A servo's gear pins are steel and its case is glass-filled nylon. Between them we want a small bush, three in each servo, so 90,000 a year.

Each goes into a blind round seat in the nylon, 4.0 mm across and 1.6 mm deep, and has to stay there. Two of the bushes guide the free head of a 1.99 mm pin, which slides in when the cover is lowered. The third grips a pin's 2.01 mm foot. The worst sideways load is about 170 N, at stall.

A greased steel gear turns against the open face of the bush and must never rub on the nylon round it. Its face runs 1.8 mm or more above the seat's floor.

One bush serves all three places, because a 2 mm bore slides on the 1.99 mm head and grips the 2.01 mm foot.

Free-cutting brass C360 turns quickly from bar, which matters at 90,000 a year, and it runs well against greased steel.

The outside is 4.04 mm, a press of 0.04 mm in the seat. It spreads the pin's load over the nylon: 170 / (4 x 1.6) = 27 MPa. On the bare 2 mm pin it would be twice that.

At 1.8 mm long, the bush stands 0.2 mm proud of its seat. The gear therefore meets brass, and the nylon stays clear.

The outer edges are chamfered by 0.15 mm to enter the seat. One end of the bore has the same chamfer, to lead the pin in.

CAD program (OpenSCAD, mm):

```openscad
// Pin bush. Its open face, where the pin enters, is at z = 0; the end on the seat's floor is at z = 1.8.

$fn = 96;

BORE_D = 2;        // bore of the pinions and bushes, reamed to H6
BORE_LEAD = 0.15;  // the chamfer where the pin enters
BUSH_D = 4;
BUSH_L = 1.8;
BUSH_PRESS = 0.04; // the knurl's crests bite 0.2 more into the nylon; drawn smooth
BUSH_EDGE = 0.15;

// A tube's section, as (radius, height) corners, with a chamfer at the lower end of its bore.
module led_tube_section(bore, outside, length, edge) {
    r = bore / 2;
    big = outside / 2;
    polygon([
        [r + BORE_LEAD, 0],
        [big - edge, 0],
        [big, edge],
        [big, length - edge],
        [big - edge, length],
        [r, length],
        [r, BORE_LEAD]
    ]);
}

module bush() {
    rotate_extrude()
        led_tube_section(BORE_D, BUSH_D + BUSH_PRESS, BUSH_L, BUSH_EDGE);
}

bush();
```
